- Joins a robot's forearm to its hand and holds the drive that bends the hand. 200 a year.
- Datum: where bend axis (y) and forearm axis (z) cross; the forearm lies toward −z.
- Roll hub: 54 mm, ends at z −43. Four radial M4 at z −53.5, at 45° and every 90°; 3 mm dowel at radius 23, 0°. A 0.8 mm strip covers the screws, z −61 to −46.
- Forearm: 75 mm across, ends at z −66. Its 4 mm stop pin, on a 61.5 mm circle at 202.5°, reaches z −63.5. Travel ±170°.
- Bend drive, from −y: 68 mm flange seated at y −41.5, 55 mm spigot; six M3 on 61 mm, at 45° pitch without the two places at z 0; one 3 mm dowel on the same circle, at x −11.7, z −28.2.
- Idle cap, +y end: 68 × 6 mm, four M3 on 61 mm.
- Hand: plates at y ±62.5; its back passes 39.5 mm from the y axis.
- 19 N m peak about either axis.

The hand sweeps past at 39.5 mm, so the barrel across the wrist may be 75 mm in diameter and no more than that by much. It is 124 mm long, which leaves 0.5 mm to each hand plate.

Behind the drive's 55 mm seat the barrel opens to 63 mm for cables. A sand core makes that undercut, so the wrist is cast in A356, with 6 mm walls round the barrel, and machined from its three open ends.

The 74 mm neck slips over the roll hub. Four countersunk screws and a dowel hold it, and a groove 0.8 mm deep takes the strip flush.

The stop needs no extra piece. An arc groove in the neck's end face, 5 mm wide and 3 mm deep, clears the pin's tip by 1 mm and meets it just past 172°. At the drive's peak the pin pushes with 19 / 0.03075 = 618 N. A full-speed hit has no buffer and must be tested.

The part in CadQuery (millimetres):

```python
"""Wrist. Joint J4 turns it on the forearm, and J5 bends the hand. The origin is the brief's datum."""

import math
import cadquery as cq

FOREARM = 230  # from the elbow's axis, J3, to the bend axis, J5; FOREARM_SEAM, WRIST_BAND and ROLL_HUB_TOP are measured from J3 too
J4_TRAVEL = 170  # each way
STOP_ANGLE, STOP_CIRCLE, STOP_GROOVE, STOP_DEEP, STOP_PAST = 202.5, 61.5, 5, 3, 1.5  # a pin in the gear housing runs in a groove of the next link
SEAM = 0.5  # between links that turn on each other
LEAD = 0.5
CAST_FILLET = 3
STOCK = 2.5  # left on a casting's machined faces
PITCH = {3: 0.5}
CLEAR = {4: 4.5}
SINK = 2.24  # ISO 10642 head over thread diameter
DOWEL = 8  # length of the pins that clock the drives, hubs and links
JIG_LEAD = 1  # a hand reamer's lead needs so much more hole under a pin; the drill's point lies deeper still
WRIST_BAND = (169, 184)
BAND_T = 0.8
FOREARM_SEAM = 164
LAND, CAP_T = 14, 6  # length of a cartridge's seat; thickness of an idle cap
WRIST_D, WRIST_HALF, WRIST_NECK, WRIST_ROOM, WRIST_BLEND = 75, 62, 74, 63, 5
ROLL_HUB_D = 54
ROLL_HUB_BORE = 38
ROLL_HUB_TOP = 187
NECK_ROOM = 40
PITCH_HUB_T = 7
S14_HOUSING, S14_SPIGOT, S14_SEAT, S14_MOUNT_CIRCLE = 68, 55, 14, 61
CLAMP_SCREWS = 8
J5_AT = WRIST_HALF + SEAM - PITCH_HUB_T
NEAR, FAR, DOWN = 90, -90, 180  # turns about x that bring z toward the near side (-y), the far side (+y) and the neck's end (-z)


def polar(r, angle):
    return r * math.cos(math.radians(angle)), r * math.sin(math.radians(angle))


def circle(d, n, start=0):
    return [polar(d / 2, start + 360 * k / n) for k in range(n)]


def others(spots):
    """All but the two opposite screws of a circle that hold a cartridge together on the bench."""
    return [p for k, p in enumerate(spots) if k % (len(spots) // 2)]


def dowel_spot(d, n, turn=0):
    """Between the second and the third of a circle of n screws."""
    return polar(d / 2, 1.5 * 360 / n + turn)


def turned(*points):
    """A round piece through (diameter, z)."""
    return cq.Workplane("XZ").polyline([(d / 2, z) for d, z in points]).close().revolve(360, (0, 0, 0), (0, 1, 0))


def bore(face, turn, *steps):
    """Stepped bores in a machined face: (diameter, depth) from the widest."""
    points, z = [(0, face)], 0
    for d, depth in steps:
        points += [(d + 2 * LEAD, face - z), (d, face - z - LEAD), (d, face - depth)]
        z = depth
    return turned(*points, (0, face - z)).rotate((0, 0, 0), (1, 0, 0), turn)


def drill(body, face, spots, *steps):
    """Like holes in a face whose z points out of the metal: (diameter, depth) from the widest."""
    for d, depth in steps:
        body = body.cut(cq.Workplane(face).pushPoints(spots).circle(d / 2).extrude(-depth))
    return body


NECK_END = FOREARM_SEAM + SEAM - FOREARM
WRIST_GROOVE = [z - FOREARM for z in WRIST_BAND]
WRIST_LAND = 7  # the land behind the idle cap, less 2 mm
J5_TURN = 180  # the drive's plugs look toward the forearm
DRIVE_SEAT = J5_AT - S14_SEAT
HUB_SEAT = ROLL_HUB_TOP - FOREARM

# The barrel and the neck, blended
barrel = cq.Workplane(cq.Plane((0, WRIST_HALF, 0), (0, 0, 1), (0, -1, 0))).circle(WRIST_D / 2).extrude(2 * WRIST_HALF)
neck = cq.Workplane(cq.Plane((0, 0, NECK_END), (0, 1, 0), (0, 0, 1))).circle(WRIST_NECK / 2).extrude(-NECK_END)
wrist = (
    barrel.union(neck)
    .edges().filter(lambda e: e.geomType() not in ("LINE", "CIRCLE"))
    .fillet(WRIST_BLEND)
)

# The cast room in the barrel, and the neck's
room_start = LAND - DRIVE_SEAT
far_land = WRIST_HALF - CAP_T - WRIST_LAND - 2
room_section = (
    cq.Sketch()
    .polygon([
        (0, room_start),
        (S14_SPIGOT / 2 - STOCK, room_start),
        (WRIST_ROOM / 2, room_start + 2),
        (WRIST_ROOM / 2, far_land - 1),
        ((S14_SPIGOT - 1) / 2, far_land),
        ((S14_SPIGOT - 1) / 2, WRIST_HALF),
        (0, WRIST_HALF),
        (0, room_start),
    ])
    .vertices(">X")
    .fillet(CAST_FILLET)
)
wrist = wrist.cut(cq.Workplane("XY").placeSketch(room_section).revolve(360, (0, 0, 0), (0, 1, 0)))
wrist = wrist.cut(cq.Workplane("XY", origin=(0, 0, NECK_END)).circle(NECK_ROOM / 2).extrude(-NECK_END))

# Seats of the drive, the idle cap and the roll hub
drive_depth = WRIST_HALF - DRIVE_SEAT
wrist = (
    wrist
    .cut(bore(WRIST_HALF, NEAR, (S14_HOUSING + 0.5, drive_depth), (S14_SPIGOT, drive_depth + LAND + 2)))
    .cut(bore(WRIST_HALF, FAR, (S14_HOUSING, CAP_T)))
    .cut(bore(-NECK_END, DOWN, (ROLL_HUB_D, HUB_SEAT - NECK_END)))
)

# Groove of the band
wrist = wrist.cut(
    cq.Workplane("XY", origin=(0, 0, WRIST_GROOVE[0]))
    .circle(WRIST_NECK / 2 + 1)
    .circle(WRIST_NECK / 2 - BAND_T)
    .extrude(WRIST_GROOVE[1] - WRIST_GROOVE[0])
)

# Groove of J4's stop
each_way = J4_TRAVEL + STOP_PAST
start, end = STOP_ANGLE - each_way, STOP_ANGLE + each_way
middle, half = STOP_CIRCLE / 2, STOP_GROOVE / 2
start_cap = cq.Vector(*polar(middle, start)) + cq.Vector(*polar(half, start - 90))
end_cap = cq.Vector(*polar(middle, end)) + cq.Vector(*polar(half, end + 90))
wrist = wrist.cut(
    cq.Workplane("XY", origin=(0, 0, NECK_END))
    .moveTo(*polar(middle + half, start))
    .threePointArc(polar(middle + half, STOP_ANGLE), polar(middle + half, end))
    .threePointArc((end_cap.x, end_cap.y), polar(middle - half, end))
    .threePointArc(polar(middle - half, STOP_ANGLE), polar(middle - half, start))
    .threePointArc((start_cap.x, start_cap.y), polar(middle + half, start))
    .close()
    .extrude(STOP_DEEP)
)

# Tapped holes and the dowel of the drive, and tapped holes of the idle cap
drive_face = cq.Plane((0, -DRIVE_SEAT, 0), (1, 0, 0), (0, -1, 0))
cap_face = cq.Plane((0, WRIST_HALF - CAP_T, 0), (-1, 0, 0), (0, 1, 0))
tap_drill = 3 - PITCH[3]
wrist = drill(wrist, drive_face, others(circle(S14_MOUNT_CIRCLE, CLAMP_SCREWS)), (3, 8.5), (tap_drill, 8.5 + 3 * PITCH[3]))
wrist = drill(wrist, drive_face, [dowel_spot(S14_MOUNT_CIRCLE, CLAMP_SCREWS, J5_TURN)], (3, DOWEL / 2 + SEAM), (2.8, DOWEL / 2 + SEAM + 1))
wrist = drill(wrist, cap_face, circle(S14_MOUNT_CIRCLE, 4, 45), (3, 5.8), (tap_drill, 5.8 + 3 * PITCH[3]))

# The roll hub's dowel, reamed by hand, down to the drill's point
dowel_depth = DOWEL / 2 + SEAM + JIG_LEAD
wrist = wrist.cut(
    turned((0, 0), (3, 0), (3, dowel_depth), (0, dowel_depth + 0.3 * 3))
    .translate(((ROLL_HUB_D + ROLL_HUB_BORE) / 4, 0, HUB_SEAT))
)

# Countersunk screws under the band
for angle in (45, 135, 225, 315):
    face = cq.Plane((*polar(WRIST_NECK / 2 - BAND_T, angle), sum(WRIST_GROOVE) / 2), (0, 0, 1), (*polar(1, angle), 0))
    wrist = wrist.copyWorkplane(cq.Workplane(face)).cskHole(CLEAR[4], 4 * SINK + 1, 90, depth=(WRIST_NECK - ROLL_HUB_D) / 2)

result = wrist
```
